- Links the input gears of two reducers, one on each side of a robot's elbow, so that a single motor turns both.
- Datum: the middle between the reducers.
- Each input gear has a bore of Ø35 with a keyway for a 10 × 8 mm key. It begins 135 mm from the middle and runs outward to 240.
- Between the gears the shaft passes a hole of Ø47 in each reducer.
- On one side the motor's own shaft enters the gear from outside, and ends 207.5 mm from the middle.
- The gears carry the shaft; it has no other bearing or seal.
- Torque: at most 175 N m, reversing, at up to 3,000 rpm, in grease.
- A yearly 120 are needed.

The shaft has to carry torque between two keyed bores and stay in place endways. It is stepped for that: Ø45 in the middle, Ø35 at both ends. The shoulders lie 134.8 mm from the centre, so the gears trap the shaft with 0.2 mm of play a side and no rings or screws are needed.

The thick middle passes the Ø47 holes with 1 mm all round. Each end is 50 mm long and stops at 184.8 mm, about 23 mm short of the motor's shaft.

Keys 40 mm long sit in seats 5 mm deep. If one end took all 175 N m, torsion in Ø35 would be 16 × 175,000 / (π × 35³) = 21 MPa, and pressure on the key 10,000 / (30 × 3) = 111 MPa. 42CrMo4 bears both when reversing.

The ends are turned and the key seats milled. No seal runs on the middle, so it is not hardened.

The model, in build123d:

```python
"""Elbow shaft."""

import math
from dataclasses import dataclass
from functools import cache
from build123d import *

NEAR, FAR = SIDES = (-1, 1)
FIT, WIDE_FIT = 0.04, 0.2  # come off every pin, and off large spigots that centre no shaft; a seat in which a reducer floats is wider instead
LEAD = 1  # chamfer of seats and spigots


def outline(points):
    """A face through corners (u, v), or (u, v, radius) where they are round."""
    face = Face(Wire.make_polygon([p[:2] for p in points]))
    for u, v, radius in (p for p in points if len(p) > 2):
        face = face.fillet_2d(radius, [face.vertices().sort_by_distance((u, v, 0))[0]])
    return face if face.normal_at().Z > 0 else -face


def turned(profile, plane=Plane.XY):
    """A solid of revolution about the plane's z, through (radius, height) corners."""
    return plane.location * Solid.revolve(Plane.XZ * outline(profile), 360, Axis.Z)


def top(z, x=0, y=0):
    return Plane((x, y, z), (1, 0, 0), (0, 0, 1))


def under(z, x=0, y=0):
    return Plane((x, y, z), (1, 0, 0), (0, 0, -1))


def polar(radius, angle):
    return radius * math.cos(math.radians(angle)), radius * math.sin(math.radians(angle))


def ring_of(pcd, count, start=0):
    return [polar(pcd / 2, start + 360 * k / count) for k in range(count)]


def steps(*sections):
    """One side of a turned profile from (diameter, z0, z1) sections."""
    return [(d / 2, z) for d, z0, z1 in sections for z in (z0, z1)]


def broken(profile, size=LEAD):
    """The profile with a chamfer on each square outside corner."""
    turn = math.copysign(1, sum(a[0] * b[1] - b[0] * a[1] for a, b in zip(profile, [*profile[1:], profile[0]])))
    corners = []
    for before, corner, after in zip([profile[-1], *profile], profile, [*profile[1:], profile[0]]):
        a, b = Vector(corner) - Vector(before), Vector(after) - Vector(corner)
        if corner[0] and a.normalized().cross(b.normalized()).Z * turn > 0.99 and min(a.length, b.length) > 2.2 * size:
            corners += [tuple(Vector(corner) + way.normalized() * size)[:2] for way in (-a, b)]
        else:
            corners.append(corner)
    return corners


THREAD = {3: 0.5, 4: 0.7, 5: 0.8, 6: 1, 8: 1.25, 10: 1.5, 12: 1.75, 16: 2, 20: 2.5, 24: 3, 30: 3.5}  # coarse pitches
TAP_DRILL = {3: 2.5, 4: 3.3, 5: 4.2, 6: 5, 8: 6.8, 10: 8.5, 12: 10.2, 16: 14, 20: 17.5, 24: 21, 30: 26.5}
CLEARANCE = {3: 3.4, 4: 4.5, 5: 5.5, 6: 6.6, 8: 9, 10: 11, 12: 13.5, 16: 17.5, 20: 22, 24: 26, 30: 33}  # ISO 273, medium
COUNTERBORE = {4: 8, 5: 10, 6: 11, 8: 15, 10: 18, 12: 20, 16: 26, 20: 33}  # DIN 974-1
DRILL_POINT = 118
GREASE_WAY = 8
CORD = 3


@dataclass
class Holes:
    """Holes that go in at a face: plain, reamed, or tapped to a depth; sink is a counterbore's diameter and depth."""

    face: Plane
    points: list
    d: float
    depth: float
    through: bool = False
    tapped: bool = False
    reamed: bool = False
    sink: tuple = (0, 0)
    over: float = 0  # cast skin that may stand above the face
    fine: float = 0  # the pitch, if it is not the coarse one

    @property
    def pitch(self):
        return self.fine or THREAD[self.d]

    @property
    def drill(self):
        return self.d - self.fine if self.fine or not self.tapped else TAP_DRILL[self.d]

    @property
    def drilled(self):
        return self.depth + (3 * self.pitch if self.tapped and not self.through else 0)

    def places(self, rise=0):
        return [self.face.location * Pos(u, v, rise) for u, v in self.points]

    def heads(self):
        return self.places(-self.sink[1])

    def threads(self):
        return [{"male": False, "d": self.d, "pitch": self.pitch, "from": a.position, "to": b.position} for a, b in zip(self.places(), self.places(-self.depth))]

    def cutters(self):
        r, core, mouth = self.d / 2, self.drill / 2, max(self.sink[0], self.d) / 2
        point = 0 if self.through else core / math.tan(math.radians(DRILL_POINT / 2))
        wall = [(0, self.over), (mouth, self.over), *([(mouth, -self.sink[1]), (r, -self.sink[1])] if self.sink[0] else []), (r, -self.depth)]
        wall += [(core, -self.depth), (core, -self.drilled)] if self.drilled > self.depth else []
        hole = turned([*wall, (0, -self.drilled - point)])
        return [place * hole for place in self.places()]


def tapped(face, points, size, depth, **how):
    return Holes(face, points, size, depth, tapped=True, **how)


def cleared(face, points, size, depth, sunk=0, **how):
    return Holes(face, points, CLEARANCE[size], depth, through=True, sink=(COUNTERBORE[size], sunk) if sunk else (0, 0), **how)


@dataclass
class Bore:
    """A round seat or recess, from a face down to a depth. core: the hole that is there before; island: a spigot that stays; lead: its chamfer."""

    face: Plane
    d: float
    depth: float
    core: float = 0
    island: float = 0
    lead: float = 0
    over: float = 0
    rim: bool = False  # it runs out over the edge of the piece
    cored: bool = False  # it is cast, with stock on its wall and floor
    ring: bool = False  # the core is not a hole, but stays

    def cutters(self):
        r, inner, lead = self.d / 2, (self.core if self.ring else self.island) / 2, self.lead
        outside = [(r + lead, self.over), *([(r + lead, 0)] if self.over else []), (r, -lead)] if lead and not self.island else [(r, self.over)]
        inside = [(inner, -lead), (inner - lead, 0)] if lead and self.island else [(inner, self.over)]
        return [turned([*outside, (r, -self.depth), (inner, -self.depth), *inside], self.face)]


@dataclass
class Slot:
    """A blind slot with round ends, which lies along the face's x."""

    face: Plane
    wide: float
    long: float
    depth: float

    def cutters(self):
        reach, r = (self.long - self.wide) / 2, self.wide / 2
        ends = [Edge.make_three_point_arc((way * reach, -r), (way * (reach + r), 0), (way * reach, r)) for way in SIDES]
        flanks = [Edge.make_line((-reach, way * r), (reach, way * r)) for way in SIDES]
        return [Solid.extrude(self.face * Face(Wire(ends + flanks)), self.face.z_dir * -self.depth)]


def dowel_slot(face, spot):
    """The seat of a dowel that only clocks a piece. It points at the face's origin, so that the dowel's distance from the pilot or the other dowel is free."""
    centre = (face.location * Pos(*spot)).position
    return Slot(Plane(centre, centre - face.origin, face.z_dir), DOWEL_D + FIT, DOWEL_SLOT, DOWEL_SEAT + 2)


DOWEL_D = 12
DOWEL_SEAT = 12
DOWEL_SLOT = 16  # the length of a slot that takes one
KEY = {35: (10, 8, 5, 3.3), 24: (8, 7, 4, 3.3)}  # DIN 6885 by shaft: width, height, depth in the shaft, depth in the hub


@cache
def make_key(shaft, length):
    """Lies along z on a shaft about z, toward +x."""
    wide, high, sunk, _ = KEY[shaft]
    with BuildPart() as key:
        with BuildSketch(Plane.YZ.offset(shaft / 2 - sunk)):
            SlotOverall(length, wide, rotation=90)
        extrude(amount=high)
    return key.part


@dataclass(frozen=True)
class Reducer:
    """A two-stage cycloidal reducer. Its output face lies at z = 0 and its input side toward +z."""

    label: str
    ratio: int
    torque: tuple  # rated, peak; N m
    moment: int  # what its main bearings bear; kN m
    outside: tuple  # (diameter, z0, z1) of the case; the last is the spigot that carries the O-ring
    flange: int  # which of these the screws pass through
    case_holes: tuple  # pitch circle, angles, screw
    carrier: tuple  # diameter, length
    out_holes: tuple  # pitch circle, count, screw
    pilot: float
    dowel: float
    shaft: float  # the input shaft, or the cable tube of a hollow reducer
    grams: tuple  # case, carrier, input, main bearing, seal
    hollow: bool = False
    grip: float = 0  # under the heads of screws that pass through the carrier; without it the carrier is tapped
    rollers: tuple = ()  # height and width of its main bearings, where they are taper rollers
    outlet: int = 0  # the angle of the way by which grease leaves a hollow reducer through its carrier

    @property
    def name(self):
        return f"{'hollow ' * self.hollow}cycloidal reducer {self.ratio}:1, {self.torque[0]} N m, {'taper-roller ' * bool(self.rollers)}main bearings for {self.moment} kN m"

    @property
    def bore(self):
        """Of a seat in which its body floats."""
        return self.outside[0][0] + WIDE_FIT

    @property
    def case_points(self):
        return [polar(self.case_holes[0] / 2, angle) for angle in self.case_holes[1]]

    @property
    def out_points(self):
        return ring_of(*self.out_holes[:2], 180 / self.out_holes[1])

    @property
    def faces(self):
        return self.outside[self.flange][1:]

    @property
    def spigot(self):
        return self.outside[-1][0]

    @property
    def race(self):
        """Bore, outside diameter and width of the two main bearings."""
        high, wide = self.rollers or (13, round(self.carrier[1] / 7))
        return self.carrier[0] - 8, self.carrier[0] - 8 + 2 * high, wide

    @property
    def races(self):
        return MAIN_BEARING_AT, self.carrier[1] - 10 - self.race[2]

    @property
    def sleeve(self):
        """Outside diameter, start and end of the input gear."""
        length = self.carrier[1]
        return (self.shaft + 50, length - 60, length + 6) if self.hollow else (self.shaft + 22, 30, length)

    @property
    def o_ring(self):
        return self.spigot - 1.5 * CORD, self.outside[-1][2] - 4

    @property
    def case_screws(self):
        return cleared(top(self.faces[1]), self.case_points, self.case_holes[2], self.faces[1] - self.faces[0])

    @property
    def out_screws(self):
        length, size = self.carrier[1], self.out_holes[2]
        return cleared(top(length), self.out_points, size, length, length - self.grip) if self.grip else tapped(under(0), self.out_points, size, 1.6 * size + 2)

    @property
    def tube_screws(self):
        return tapped(under(-PILOT), ring_of(self.shaft + 30, 4, 45), 6, 14)

    @property
    def grease_way(self):
        return Holes(top(self.carrier[1]), [polar(self.out_holes[0] / 2, self.outlet)], GREASE_WAY, self.carrier[1], through=True)

    @property
    def gear_screws(self):
        return tapped(top(self.sleeve[2]), ring_of(self.shaft + 27, 8, 22.5), 6, 16)

    def seat(self, face, core=0, deep=20):
        """What the link that sits on the carrier needs: pilot bore and dowel slot."""
        return {"pilot": Bore(face, self.pilot + WIDE_FIT * (self.pilot > 200), deep, core, lead=LEAD), "dowel slot": dowel_slot(face, (self.dowel, 0))}


PILOT = 6
MAIN_BEARING_AT = 26
EVERY_15 = tuple(15 * k for k in range(24))
RV_2 = Reducer("Shoulder reducer", 257, (7000, 17500), 14, ((316, 8, 125), (370, 125, 160), (316, 160, 168)), 1, (340, EVERY_15, 12), (270, 165), (200, 18, 16), 100, 70, 35, (33000, 52000, 1600, 1800, 200), grip=116)
ELBOW_HALF = 105
SHAFT_BAR, SHAFT_END, KEY_LENGTH = 45, 50, 40


def shaft_shoulder(half):
    return half + RV_2.sleeve[1] - 0.2


def input_shaft_profile(half):
    shoulder, d = shaft_shoulder(half), RV_2.shaft - FIT
    return broken([(0, -shoulder - SHAFT_END), *steps((d, -shoulder - SHAFT_END, -shoulder), (SHAFT_BAR - FIT, -shoulder, shoulder), (d, shoulder, shoulder + SHAFT_END)), (0, shoulder + SHAFT_END)])


def key_places(half):
    return [way * (shaft_shoulder(half) + SHAFT_END / 2) for way in SIDES]


def input_key_seats(half):
    return [(RV_2.shaft, z, KEY_LENGTH) for z in key_places(half)]


def frame(*parts):
    """Planes and locations, each in the one before."""
    return math.prod((part.location if isinstance(part, Plane) else part for part in parts), start=Location())


def xyz(vector):
    return [round(value, 6) + 0 for value in vector]


def point(*parts):
    return xyz(frame(*parts[:-1], Pos(parts[-1])).position)


profile = input_shaft_profile(ELBOW_HALF)
seats = input_key_seats(ELBOW_HALF)

keys = [Pos(0, 0, z) * make_key(d, long) for d, z, long in seats]
with BuildPart() as shaft:
    add(turned(profile))
    add(keys, mode=Mode.SUBTRACT)

result = shaft.part
```
